A camera hides behind the face of an astronaut's helmet. The face piece must pass daylight and 850 nm infrared to the lens, yet look like a dark mirror from outside.

- Helmet: a ball of radius 45 mm with a 2 mm wall, in two halves that close from left and right. All positions are from its centre, y ahead, z up.
- Opening in side view, as a line at x 0: (60, 36.6), (17.3, 23.7) rounded by 4, (23.4, −1) rounded by 50, (14, −33) rounded by 5, (60, −41.5). Toward each side the line leans 0.03 mm ahead and 0.015 mm up per millimetre. The halves are cut 0.1 mm outside it. Ahead of y 22.6 a separate cap borders its upper edge, 0.05 mm outside the line.
- Each half has two inner ribs, 16.3 mm apart in height about z 0, beginning at x 32.5, y 21.8.
- Behind it, a 3 mm foam ring round the lens sits on a dome of radius 41.7 and should be squeezed by 0.5 to 1.2 mm. A sensor's tube ends at radius 43.7.
- The picture must not be distorted, and no fastener may show.
- It rides on a nodding head with a weak motor.
- 60,000 a year.

The lens looks through this piece, so optics come first. Both faces are spheres about the helmet's centre, 45 and 43.8 mm in radius. Wherever the lens looks, the wall is 1.2 mm and has no wedge that would shift parts of the picture. Smoked polycarbonate, moulded in a polished tool, passes infrared, looks dark from outside and survives knocks at this thickness.

The inner radius also settles the foam, which is squeezed from 3 to 2.1 mm and closes the path for stray lamp light. The sensor's tube stays 0.1 mm clear.

There is no opening and no screw. On each side a hook 16 mm high reaches about 3 mm under the helmet's wall, between the ribs, with 0.15 mm of play above and below. The halves trap both hooks as they close. The edge keeps a gap of 0.15 mm to the two halves.

The hooks' roots lie behind the lens's front, out of the picture, but solid ones would thicken the wall to 3.5 mm, and the polished face would show a sink mark over each. So slots from behind, down to the 1.2 mm wall and right through each hook, divide it into five ribs of its own, the outer two at its top and bottom. They are 0.6 mm thick, half the wall, and thin by up to 0.1 mm toward the back, so that they come off the tool's core.

The part in build123d (millimetres):

```python
"""Visor. Smoked and polished: it mirrors the room, and passes daylight and infrared."""

from build123d import *

X = Vector(1, 0, 0)
Y = Vector(0, 1, 0)
FAR = 140  # reach of a cut that goes through everything
WALL = 2.0
VISOR_WALL = 1.2
SEAM = 0.1
HELMET_R = 45
CROWN_R = 45.5
SEAM_PLANE = Plane(origin=(0, 0, 0), x_dir=(-0.03, 1, 0), z_dir=(1, 0.03, 0.015))  # side view, leaning for draft
VISOR_EDGE = [(60, 36.6, 0), (17.3, 23.7, 4), (23.4, -1, 50), (14, -33, 5), (60, -41.5, 0)]  # y, z, radius
VISOR_HOOK, VISOR_HOOK_WIDE = ((30, 32), (36.3, 19.5)), 16  # radius and y of its inner face
HOOK_RIBS, HOOK_RIB, HOOK_RIB_LEAN = 5, 0.6, 0.05  # ribs in each hook, their thickness, and what a slot's flank leans for draft


def block(xs, ys, zs):
    """A box between two values on each axis."""
    (x0, x1), (y0, y1), (z0, z1) = sorted(xs), sorted(ys), sorted(zs)
    return Solid.make_box(x1 - x0, y1 - y0, z1 - z0, Plane((x0, y0, z0)))


ALL = (-2 * FAR, 2 * FAR)


def outline(corners):
    """A sketch through corners (u, v, radius)."""
    with BuildSketch() as sketch:
        with BuildLine():
            Polyline([corner[:2] for corner in corners], close=True)
        make_face()
        for u, v, radius in corners:
            if radius:
                fillet(sketch.vertices().sort_by_distance((u, v, 0))[0], radius)
    return sketch.sketch


def prism(sketch, plane, start, end):
    """A sketch on a plane, extruded between two distances from it."""
    with BuildPart() as part:
        extrude(plane.offset(start) * sketch, end - start, dir=plane.z_dir)
    return part.part


def ball(radius):
    """A sphere with its poles on x and its seam in front."""
    return Solid.make_sphere(radius, Plane((0, 0, 0), Y, X))


def zone(edge, gap, plane=SEAM_PLANE):
    """The right side of the room that visor or crown (the separate cap) takes: its edge in side view, widened by gap."""
    with BuildSketch() as sketch:
        add(outline(edge))
        offset(amount=gap, kind=Kind.INTERSECTION)
    return prism(sketch.sketch, plane, -5, CROWN_R + 2)


radius = HELMET_R
wall = VISOR_WALL
edge = VISOR_EDGE
hook_line = VISOR_HOOK
axis = Axis.Y
hook_box = block((0, FAR), ALL, (-VISOR_HOOK_WIDE / 2, VISOR_HOOK_WIDE / 2))

(near_r, near), (far_r, far) = hook_line
pitch = (VISOR_HOOK_WIDE - HOOK_RIB) / (HOOK_RIBS - 1)
hook_slots = []  # they core the hook into thin ribs, which leave no sink mark on the polished face
for k in range(HOOK_RIBS - 1):
    low, high = k * pitch + HOOK_RIB - VISOR_HOOK_WIDE / 2, (k + 1) * pitch - VISOR_HOOK_WIDE / 2
    slot = outline([(near + 1, low, 0), (near + 1, high, 0), (far - 1, high + HOOK_RIB_LEAN, 0), (far - 1, low - HOOK_RIB_LEAN, 0)])
    hook_slots.append(prism(slot, Plane.YZ, 0, FAR))
with BuildPart() as hook:
    add(ball(HELMET_R - WALL - SEAM))
    with BuildPart():  # its root reaches into the panel
        add(ball(radius - wall / 2))
        add(zone(edge, -SEAM / 2), mode=Mode.INTERSECT)
    with BuildPart(mode=Mode.INTERSECT):
        with BuildSketch(Plane((0, 0, 0), X, X.cross(axis.direction))):
            Polygon((near_r, near), (far_r, far), (HELMET_R, far), (HELMET_R, near), align=None)
        revolve(axis=axis)
    add(hook_box, mode=Mode.INTERSECT)
    add(hook_slots, mode=Mode.SUBTRACT)
with BuildPart() as part:
    add(ball(radius))
    add(ball(radius - wall), mode=Mode.SUBTRACT)
    add(zone(edge, -SEAM / 2), mode=Mode.INTERSECT)
    add(hook.part)
    split(bisect_by=Plane.YZ)
    mirror(about=Plane.YZ)

result = part.part
```
